Needed: the pressure block of a prosthetic ankle damper, 1,500 a year. It carries the shin and swings on the ankle pin. Coordinates in mm from the centre of its top joint face; x to the heel, z up.
- Ankle pin: 10 diameter, crosswise at x −21, z −54, between bushes 18.2 apart.
- Piston: 27 diameter with 12 mm rods, on the z axis, upper stop at z −15.2. An M30 × 1 cap closes the cylinder flush at z −40; its seal is at z −29.3.
- Two throttle spindles, 5 diameter, upright at x 20, y ±7, each above a 5.7 mm check valve. Each pair links both chambers, with no outside pipes.
- Sprung compensator piston, 8 diameter, at x 28.5.
- The housing above is drawn down by a central M8 bolt whose tip reaches z 9.9.
- The foot's top lies at z −44.
- A battery cell, 6.6 × 20 × 36.5, stands in foam at x −11.25, its foot at z −3.75. The valve motors' bracket takes two M2.5 screws at x 12, y ±7. A 3.9 mm stroke sensor at x 6.8, z 6.5 reads a 5 mm magnet that stands out of the upper rod's end, to z 9.3 at most. A lug on each spindle's collar swings 55° to either side of −x between stops in the block.
- Oil at 200 bar; 10.7 kN on the pin; outdoors and wet.

With no outside pipes, every oil way is drilled in one block. It is milled and bored from a 7075-T6 billet and anodised; the slanted ports follow in a jig. Their outer ends take 3 mm expander plugs.

Each bypass is one upright bore: spindle from above, check valve from below, and a 2 mm port to each chamber. The bores sit 21.2 mm from the cylinder's axis, leaving 4.3 mm of metal beside its widest pressurised part. The side wall is about 6.5 mm at the cap's seal, thick for a radius of 13.9, so 20 MPa × (20.4² + 13.9²) / (20.4² − 13.9²) gives 55 MPa of hoop stress at the bore, under an eighth of the alloy's yield.

The front runs down into an 18 mm wide lug, rounded to 9.2 mm about the pin, which reaches past the foot's top. A boss rises to z 20.5 and gives the central bolt nearly 10 mm of full thread. The cylinder is slightly wider at the lower ports, so the piston's ring passes them untouched when it is put in.

The part in FreeCAD (millimetres):

```python
"""Hydraulic body."""

import math

import FreeCAD as App
import Part
from FreeCAD import Vector

SEAM_HEIGHT = 107
PIN_HEIGHT = 53
ARM = 21  # from the ankle pin back to the piston's axis
PLANTAR, DORSI = 6, 3  # degrees, toe down and toe up
PF_STROKE, DF_STROKE = (round(ARM * math.sin(math.radians(a)), 2) for a in (PLANTAR, DORSI))
PIN_Z = PIN_HEIGHT - SEAM_HEIGHT
LEAD = 0.3  # lead-in chamfer
POINT = math.tan(math.radians(20))  # depth of a 140 degree drill point over its radius
SEAL_LEAD = 30  # degrees off the axis: the cones that lead a ring into its bore
PITCH = {1.6: 0.35, 2: 0.4, 2.5: 0.45, 3: 0.5, 4: 0.7, 5: 0.8, 8: 1.25, 10: 1.5}
PIN_D = 10
LOCK_M = 4
LOCK_RISE = 8
UNDER_Z, BACK_X, BEVEL_X, BEVEL_H = -40, 35, 27, 2
FLANK_ANGLE, SIDE_ANGLE = 117, 78  # directions in which the rib's flanks and the sides face
BODY_ROWS = [(-64, 31.3, 21.6, 19.7, 3.5, 19.4, 8), (-41, 28.1, 20.1, 19.7, 3.5, 19.4, 8), (0, 22.3, 22.3, 22.3, 22, 22, 10)]
LUG_Y, LUG_R, LUG_BACK_X, LUG_BLEND, LUG_LEAD = 9, 9.2, -9, 2, 0.5  # a chamfer leads its round end in between the bushes' rings
SCALE_X, SCALE_Z, SCALE_STEP, SCALE_TICKS, TICK_L, DOT_L, CROSS_ARM, ETCH_D, ETCH_DEPTH = -14, -33.7, 2, 4, 2.4, 0.3, (2.2, 5.4), 1, 0.2
FLOOR_Z, PILOT_PLAY = 2, 0.05  # the raised floor pilots the upper housing
BOSS_R, BOSS_FLAT_X, BOSS_Z = 9, -7.2, 20.5  # takes the central bolt
SEAM_PADS_X, SEAM_RELIEF = (-12, 20), 0.1  # the housing bears only ahead of and behind these, so the central bolt keeps the seam shut to 280 N m fore and aft and 120 sideways
GROOVE_W = 1.5
GROOVE_DEPTH = 0.9
SEAM_GROOVE = 1.9
BORE = 27
ROD_D = 12
ROD_PLAY = 0.2
PISTON_T = 7
CAP_M = 30
CAP_PITCH = 1
CAP_TAP = 6.5
CAP_SEAT = 8
CAP_H = 14.5
GALLERY_D, GALLERY_H = 27.8, 14.7  # the bore is wider than the piston's ring up to here, so the ring passes the lower ports untouched
CAP_WAY_D = CAP_M + 0.2  # the lug is hollowed so that the cap passes
ROD_GROOVE_D = 15.3
ROD_GROOVE_W = 2.6
BACKUP_T = 1.2
PISTON_Z = UNDER_Z + CAP_H + DF_STROKE + PISTON_T / 2
ROOF_Z = PISTON_Z + PISTON_T / 2 + PF_STROKE
ROD_SEAL_Z = ROOF_Z + 4
ROD_ROOM_Z = 6
SENSOR_D = 4
SENSOR_X = 6.8
SENSOR_Z = 6.5
CAP_LOCK_X = 8
CAP_LOCK_M = 2.5
VALVE_X, VALVE_Y, VALVE_SHUT, VALVE_OPEN = 20, 7, -80, 30
PORT_D = 2
PLUG_D = 3
PLUG_L = 3.6
PLUG_SINK = 0.5
UPPER_PORT_Z, LOWER_PORT_Z, LOWER_PORT_RISE, PORT_END_X = -15.6, -30.7, 10, 9  # the lower ports climb from the back face to the cap's gallery
CROSS_X, CROSS_SEAT_Y, RISER_Y = 26.5, 11, 9.2
CROSS_Z = LOWER_PORT_Z + (BACK_X - CROSS_X) * math.tan(math.radians(LOWER_PORT_RISE))
FILL_Z = -33.7
FILL_TURN = 40
FILL_L = 4.6
FILL_SEAT_D = 6.2
FILL_M = 3
FILL_TAP = 4.5
SPINDLE_D = 5
COLLAR_BORE = 8.2
COLLAR_Z = -2.8
STOP_LUG_W = 2
STOP_LUG_R = 4.4
STOP_LUG_PLAY = 0.1
STOP_LUG_ANGLE = 180 - (VALVE_SHUT + VALVE_OPEN) / 2
CAGE_D = 5.7
CAGE_L = 8
CAGE_TOP_Z = -18.3
PLUG_LAND_D = 6
BORE_PLUG_M = 7
BORE_PLUG_PITCH = 0.5
BORE_PLUG_TAP = 5.8
BORE_PLUG_CORE = 6.7
COMP_X = 28.5
COMP_D = 8
COMP_ROOF_Z = -19.5
COMP_CAP_M = 9
COMP_CAP_PITCH = 0.5
COMP_CAP_Z = -39
COMP_CAP_L = 5
COMP_CAP_TAP = 4.8
FEED_D = 1.5
FEED_END_Z = -17.9
FEED_RISER_Y = -2.8
BRACKET_SCREW_X = 12
BRACKET_SCREW_M = 2.5
BRACKET_TAP = 7
HOUSING_R = 22.3
ROOM, ROOM_Z = [(26, 12.6, 6), (0, 14.5, 40), (-16, 13.2, 6)], 35
BOLT_M = 8
CELL = (6.6, 20, 36.5)
CUSHION_T = 3
PAD_T = 1
FOAM_FITTED = 0.75
WELL, WELL_R = (CELL[0] + 2 * PAD_T * FOAM_FITTED, CELL[1] + 2), 3.2  # the cell stands in this pocket of the body, between foam at its faces and its ends
CELL_X, CELL_Z = BOSS_FLAT_X - WELL[0] / 2, ROOM_Z - CUSHION_T * FOAM_FITTED - CELL[2]
WELL_Z = CELL_Z - CUSHION_T * FOAM_FITTED


def sin(degrees):
    return math.sin(math.radians(degrees))


def cos(degrees):
    return math.cos(math.radians(degrees))


def tan(degrees):
    return math.tan(math.radians(degrees))


def line(a, b):
    return Part.LineSegment(a, b).toShape()


def arc(a, b, c):
    return Part.Arc(a, b, c).toShape()


def polygon(points):
    """A flat face through points in space."""
    return Part.Face(Part.makePolygon(points + points[:1]))


def outline(corners):
    """A flat face through corners (x, y) or (x, y, radius)."""
    points, turns = [Vector(c[0], c[1], 0) for c in corners], []
    for k, (p, c) in enumerate(zip(points, corners)):
        r = c[2] if len(c) > 2 else 0
        a, b = ((q - p).normalize() for q in (points[k - 1], points[(k + 1) % len(points)]))
        half = math.degrees(a.getAngle(b)) / 2
        turns.append((p + a * (r / tan(half)), p + (a + b).normalize() * (r / sin(half) - r), p + b * (r / tan(half))) if r else (p,))
    edges = []
    for turn, following in zip(turns, turns[1:] + turns[:1]):
        if len(turn) > 1:
            edges.append(arc(*turn))
        edges.append(line(turn[-1], following[0]))
    return Part.Face(Part.Wire(edges))


def across_y(half):
    """Corners, and their mirror images on the other side of the x axis."""
    return half + [(c[0], -c[1], *c[2:]) for c in half[::-1]]


def grown(face, by):
    return face.makeOffset2D(by)


def band(rim, width):
    """The strip of that width along the rim of a face."""
    return grown(rim, width / 2).cut(grown(rim, -width / 2))


def turned(profile):
    """A solid of revolution about z through corners (radius, z)."""
    return polygon([Vector(r, 0, z) for r, z in profile]).revolve(Vector(0, 0, 0), Vector(0, 0, 1), 360)


def drilled(*steps, lead=0.0, point=True):
    """The tool that leaves a stepped hole, (diameter, depth) each, from z = 0 down; it starts 3 above the face."""
    profile = [(0, 3), (steps[0][0] / 2 + lead, 3)] + ([(steps[0][0] / 2 + lead, 0), (steps[0][0] / 2, -lead)] if lead else [])
    for (d, depth), (following, _) in zip(steps, [*steps[1:], (0, 0)]):
        profile += [(d / 2, -depth), (following / 2, -depth - point * POINT * (d - following) / 2)]
    return turned(profile)


def cone_l(wide, narrow):
    """The length of a seal's lead-in between two diameters."""
    return (wide - narrow) / 2 / tan(SEAL_LEAD)


def tap_drill_depth(m, depth, pitch=None):
    return round(depth + 2 * (pitch or PITCH[m]), 1)


def tapped(m, depth, pitch=None):
    """The tool that leaves a blind thread and its core hole."""
    core, deep = (m - (pitch or PITCH[m])) / 2, tap_drill_depth(m, depth, pitch)
    return turned([(0, 1), (m / 2, 1), (m / 2, -depth), (core, -depth), (core, -deep), (0, -deep - POINT * core)])


def facing(tool, at, way):
    """A tool moved to a point, with its z along way."""
    return tool.transformed(App.Placement(Vector(at), App.Rotation(Vector(0, 0, 1), way)).toMatrix())


DOWN, BACK = Vector(0, 0, -1), Vector(1, 0, 0)
SIDES = (1, -1)


def body_section(row):
    """The front, two flanks, two sides and the back, with round corners."""
    z, front, flank, side, *radii = row
    faces = [(180, front), (FLANK_ANGLE, flank), (SIDE_ANGLE, side), (0, BACK_X)]
    corners = [((p * sin(b) - q * sin(a)) / sin(b - a), (q * cos(a) - p * cos(b)) / sin(b - a), r) for (a, p), (b, q), r in zip(faces, faces[1:], radii)]
    return outline(across_y(corners)).translated(Vector(0, 0, z))


skin = Part.makeLoft([body_section(row).OuterWire for row in BODY_ROWS], True, True)


def scale_strokes(side):
    """The load-line scale on one flank: a cross, its dot and its ticks, each as the two ends of the graver's centre."""
    near, far = CROSS_ARM
    flat = [((SCALE_X, SCALE_Z + way * near), (SCALE_X, SCALE_Z + way * far)) for way in SIDES] + [((SCALE_X - near, SCALE_Z), (SCALE_X - far, SCALE_Z))]
    flat += [tuple((SCALE_X + k * SCALE_STEP, SCALE_Z + way * length / 2) for way in SIDES) for k, length in enumerate([DOT_L] + [TICK_L] * SCALE_TICKS)]

    def lifted(x, z):
        inside = line(Vector(x, 0, z), Vector(x, side * 2 * HOUSING_R, z)).common(skin)
        vertex = max(inside.Vertexes, key=lambda v: v.Y * side)
        face = min(skin.Faces, key=lambda f: f.distToShape(vertex)[0])
        normal = face.normalAt(*face.Surface.parameter(vertex.Point))
        return vertex.Point + normal * (ETCH_D / 2 - ETCH_DEPTH)

    return [(lifted(*a), lifted(*b)) for a, b in flat]


def stroke(a, b):
    """A round-ended cutter between two points."""
    r = ETCH_D / 2
    along = (b - a).normalize()
    out = along.cross(Vector(0, a.y, 0)).cross(along).normalize()
    start, end = a - along * r, b + along * r
    rim = [arc(start, a + (out - along) * (r * cos(45)), a + out * r), line(a + out * r, b + out * r),
           arc(b + out * r, b + (out + along) * (r * cos(45)), end), line(end, start)]
    return Part.Face(Part.Wire(rim)).revolve(a, along, 360)


def room():
    return outline(across_y(ROOM))


def boss():
    flat = math.sqrt(BOSS_R**2 - BOSS_FLAT_X**2)
    a, b = Vector(BOSS_FLAT_X, -flat, 0), Vector(BOSS_FLAT_X, flat, 0)
    return Part.Face(Part.Wire([arc(a, Vector(BOSS_R, 0, 0), b), line(b, a)]))


def raised(face, top):
    """A block rooted in the body, with a chamfer round its top."""
    block = face.translated(Vector(0, 0, -FLOOR_Z)).extrude(Vector(0, 0, top + FLOOR_Z))
    return block.makeChamfer(LEAD, [e for e in block.Edges if e.CenterOfMass.z > top - 0.01])


VALVES = [(VALVE_X, side * VALVE_Y) for side in SIDES]  # dorsiflexion, plantarflexion
LOWER_PORT_WAY = Vector(cos(LOWER_PORT_RISE), 0, -sin(LOWER_PORT_RISE))
PLUG_SEAT, FEED_SEAT = PLUG_L + PLUG_SINK, PLUG_L + 2 * PLUG_SINK
FILL_WAY, LOCK_WAY = Vector(cos(FILL_TURN), sin(FILL_TURN), 0), Vector(-cos(LOCK_RISE), 0, sin(LOCK_RISE))
LOCK_MOUTH = Vector(-ARM, 0, PIN_Z) + LOCK_WAY * LUG_R
FILL_SEAT = Vector(CROSS_X, RISER_Y, FILL_Z) + FILL_WAY * FILL_L
FEED_MOUTH = Vector(BACK_X, 0, UPPER_PORT_Z)
FEED = FEED_MOUTH - Vector(*VALVES[1], FEED_END_Z)
FEED_RISER_Z = UPPER_PORT_Z - FEED.z * (BACK_X - COMP_X) / FEED.x
COMP_CORE = COMP_CAP_M - COMP_CAP_PITCH
COMP_CONE_Z = COMP_CAP_Z + COMP_CAP_L - cone_l(COMP_CORE, COMP_D)
BACKED_GROOVE_W = ROD_GROOVE_W + BACKUP_T


def groove(r, d, z, w):
    """The corners of a ring groove of diameter d in a face of radius r, going up."""
    return [(r, z - w / 2), (d / 2, z - w / 2), (d / 2, z + w / 2), (r, z + w / 2)]


def well():
    return outline(across_y([(way * WELL[0] / 2, WELL[1] / 2, WELL_R) for way in SIDES])).translated(Vector(CELL_X, 0, 0))


def stop_recess():
    """What a spindle's lug sweeps from shut to open, about the valve's axis."""
    r, half, bore = STOP_LUG_R + STOP_LUG_PLAY, STOP_LUG_W / 2, COLLAR_BORE / 2
    first, last = STOP_LUG_ANGLE + VALVE_SHUT, STOP_LUG_ANGLE + VALVE_OPEN
    middle = (first + last) / 2
    inner = math.sqrt(bore**2 - half**2)

    def at(angle, x, y=0.0):
        return Vector(x * cos(angle) - y * sin(angle), x * sin(angle) + y * cos(angle), 0)

    return Part.Face(Part.Wire([
        arc(at(first, r + half), at(middle, r + half), at(last, r + half)),
        arc(at(last, r + half), at(last, r + half * cos(45), half * sin(45)), at(last, r, half)),
        line(at(last, r, half), at(last, inner, half)),
        arc(at(last, inner, half), at(middle + 180, bore), at(first, inner, -half)),
        line(at(first, inner, -half), at(first, r, -half)),
        arc(at(first, r, -half), at(first, r + half * cos(45), -half * sin(45)), at(first, r + half)),
    ]))


core, rod, mouth, gallery = CAP_M - CAP_PITCH, (ROD_D + ROD_PLAY) / 2, UNDER_Z + CAP_SEAT, UNDER_Z + GALLERY_H

# Underside, and the lug that the front rib runs into
under = [Vector(x, -2 * HOUSING_R, z) for x, z in [
    (-ARM + LUG_R, PIN_Z), (LUG_BACK_X, PIN_Z), (LUG_BACK_X, UNDER_Z), (BEVEL_X, UNDER_Z), (2 * BACK_X - BEVEL_X, UNDER_Z + 2 * BEVEL_H),
    (2 * BACK_X - BEVEL_X, 2 * PIN_Z), (-2 * ARM, 2 * PIN_Z), (-2 * ARM, PIN_Z), (-ARM - LUG_R, PIN_Z)]]
lug_end = arc(under[-1], Vector(-ARM, -2 * HOUSING_R, PIN_Z - LUG_R), under[0])
body = skin.cut(Part.Face(Part.Wire(Part.makePolygon(under).Edges + [lug_end])).extrude(Vector(0, 4 * HOUSING_R, 0)))
for side in SIDES:
    beside = outline([(side * LUG_Y, UNDER_Z, LUG_BLEND), (side * 2 * ARM, UNDER_Z), (side * 2 * ARM, 2 * PIN_Z), (side * LUG_Y, 2 * PIN_Z)])
    beside = beside.rotated(Vector(0, 0, 0), Vector(1, 1, 1), 120)  # x to y, y to z
    body = body.cut(beside.translated(Vector(-2 * ARM, 0, 0)).extrude(Vector(4 * ARM, 0, 0)))
    lead_in = polygon([Vector(-ARM + r, side * y, PIN_Z) for r, y in [(LUG_R - LUG_LEAD - 1, LUG_Y + 1), (LUG_R + 1, LUG_Y - LUG_LEAD - 1), (LUG_R + 1, LUG_Y + 1)]])
    body = body.cut(lead_in.revolve(Vector(-ARM, 0, PIN_Z), Vector(0, 1, 0), 180))

# Top: the seam's relief, pilot, boss, gasket groove and the cell's well
body = body.cut(Part.makeBox(SEAM_PADS_X[1] - SEAM_PADS_X[0], 2 * (HOUSING_R + 1), 1, Vector(SEAM_PADS_X[0], -HOUSING_R - 1, -SEAM_RELIEF)))
body = body.fuse(raised(grown(room(), -PILOT_PLAY), FLOOR_Z))
body = body.fuse(raised(boss(), BOSS_Z)).removeSplitter()
body = body.cut(band(grown(room(), SEAM_GROOVE), GROOVE_W).extrude(Vector(0, 0, -GROOVE_DEPTH)))
body = body.cut(well().translated(Vector(0, 0, WELL_Z)).extrude(Vector(0, 0, FLOOR_Z - WELL_Z)))

# Cylinder: the cap's thread and seat, the gallery, the bore, the upper rod's guide and seal, and the bolt's thread above them
body = body.cut(turned([
    (0, 2 * PIN_Z), (CAP_WAY_D / 2, 2 * PIN_Z), (CAP_WAY_D / 2, UNDER_Z), (CAP_M / 2, UNDER_Z), (CAP_M / 2, UNDER_Z + CAP_TAP), (core / 2, UNDER_Z + CAP_TAP),
    (core / 2, mouth), (GALLERY_D / 2, mouth + cone_l(core, GALLERY_D)), (GALLERY_D / 2, gallery), (BORE / 2, gallery + cone_l(GALLERY_D, BORE)), (BORE / 2, ROOF_Z),
    (rod + LEAD, ROOF_Z), (rod, ROOF_Z + LEAD), *groove(rod, ROD_GROOVE_D, ROD_SEAL_Z + BACKUP_T / 2, BACKED_GROOVE_W),
    (rod, ROD_ROOM_Z), (BOLT_M / 2, ROD_ROOM_Z), (BOLT_M / 2, BOSS_Z), (0, BOSS_Z)]))
body = body.cut(Part.makeCylinder(SENSOR_D / 2, BOSS_R, Vector(SENSOR_X, 0, SENSOR_Z), BACK))

# Each bypass: plug, check valve and throttle in one upright bore, with a port to each chamber
plug_core = (BORE_PLUG_M - BORE_PLUG_PITCH) / 2
plug_lead = plug_core - PLUG_LAND_D / 2
for x, y in VALVES:
    body = body.cut(stop_recess().translated(Vector(x, y, COLLAR_Z)).extrude(Vector(0, 0, FLOOR_Z - COLLAR_Z)))
    body = body.cut(drilled((SPINDLE_D, -CAGE_TOP_Z + 1), lead=LEAD, point=False).translated(Vector(x, y, COLLAR_Z)))
    body = body.cut(turned([
        (0, UNDER_Z - 3), (BORE_PLUG_M / 2, UNDER_Z - 3), (BORE_PLUG_M / 2, UNDER_Z + BORE_PLUG_TAP), (plug_core, UNDER_Z + BORE_PLUG_TAP),
        (plug_core, UNDER_Z + BORE_PLUG_CORE), (PLUG_LAND_D / 2, UNDER_Z + BORE_PLUG_CORE + plug_lead), (PLUG_LAND_D / 2, CAGE_TOP_Z - CAGE_L),
        (CAGE_D / 2, CAGE_TOP_Z - CAGE_L), (CAGE_D / 2, CAGE_TOP_Z), (0, CAGE_TOP_Z)]).translated(Vector(x, y, 0)))
    for z, way in ((UPPER_PORT_Z, BACK), (LOWER_PORT_Z, LOWER_PORT_WAY)):
        body = body.cut(facing(drilled((PLUG_D, PLUG_SEAT), (PORT_D, BACK_X - PORT_END_X)), (BACK_X, y, z), way))
    body = body.cut(tapped(BRACKET_SCREW_M, BRACKET_TAP).translated(Vector(BRACKET_SCREW_X, y, FLOOR_Z)))

# The compensator's bore, and its feed from the plantarflexion bypass
body = body.cut(turned([
    (0, UNDER_Z - 1), (COMP_CAP_M / 2, UNDER_Z - 1), (COMP_CAP_M / 2, UNDER_Z + COMP_CAP_TAP), (COMP_CORE / 2, UNDER_Z + COMP_CAP_TAP), (COMP_CORE / 2, COMP_CONE_Z),
    (COMP_D / 2, COMP_CAP_Z + COMP_CAP_L), (COMP_D / 2, COMP_ROOF_Z), (0, COMP_ROOF_Z)]).translated(Vector(COMP_X, 0, 0)))
body = body.cut(facing(drilled((PORT_D, FEED_RISER_Z - COMP_ROOF_Z)), (COMP_X, FEED_RISER_Y, COMP_ROOF_Z), DOWN))
body = body.cut(facing(drilled((PLUG_D, FEED_SEAT), (FEED_D, FEED.Length - FEED_D)), FEED_MOUTH, FEED))

# A drilling from each side meets the lower port, to flush it before the plugs go in; a riser joins one to the filling port
for side in SIDES:
    at, way = Vector(CROSS_X, side * HOUSING_R, CROSS_Z), Vector(0, side, 0)
    body = body.cut(facing(drilled((PLUG_D, HOUSING_R - CROSS_SEAT_Y), point=False), at, way))
    body = body.cut(facing(drilled((PORT_D, HOUSING_R - VALVE_Y + PORT_D / 4)), at, way))
body = body.cut(facing(drilled((PLUG_D, PLUG_L + LEAD), (PORT_D, CROSS_Z - UNDER_Z)), (CROSS_X, RISER_Y, UNDER_Z), DOWN))
body = body.cut(Part.makeCylinder(FILL_SEAT_D / 2, BACK_X, FILL_SEAT, FILL_WAY))
body = body.cut(facing(drilled((FILL_M, FILL_TAP), (FILL_M - PITCH[FILL_M], tap_drill_depth(FILL_M, FILL_TAP)), point=False), FILL_SEAT, FILL_WAY))
body = body.cut(facing(drilled((CAP_LOCK_M, HOUSING_R - CAP_LOCK_X)), (CAP_LOCK_X, HOUSING_R, FILL_Z), Vector(0, 1, 0)))

# Ankle pin and its set screw
pin = turned([(0, -LUG_Y - 3), (PIN_D / 2 + LEAD, -LUG_Y - 3), (PIN_D / 2 + LEAD, -LUG_Y), (PIN_D / 2, -LUG_Y + LEAD),
              (PIN_D / 2, LUG_Y - LEAD), (PIN_D / 2 + LEAD, LUG_Y), (PIN_D / 2 + LEAD, LUG_Y + 3), (0, LUG_Y + 3)])
body = body.cut(facing(pin, (-ARM, 0, PIN_Z), Vector(0, 1, 0)))
body = body.cut(facing(drilled((LOCK_M, LUG_R)), LOCK_MOUTH, LOCK_WAY))
for side in SIDES:
    for ends in scale_strokes(side):
        body = body.cut(stroke(*ends))

result = body.removeSplitter()
Part.show(result)
```
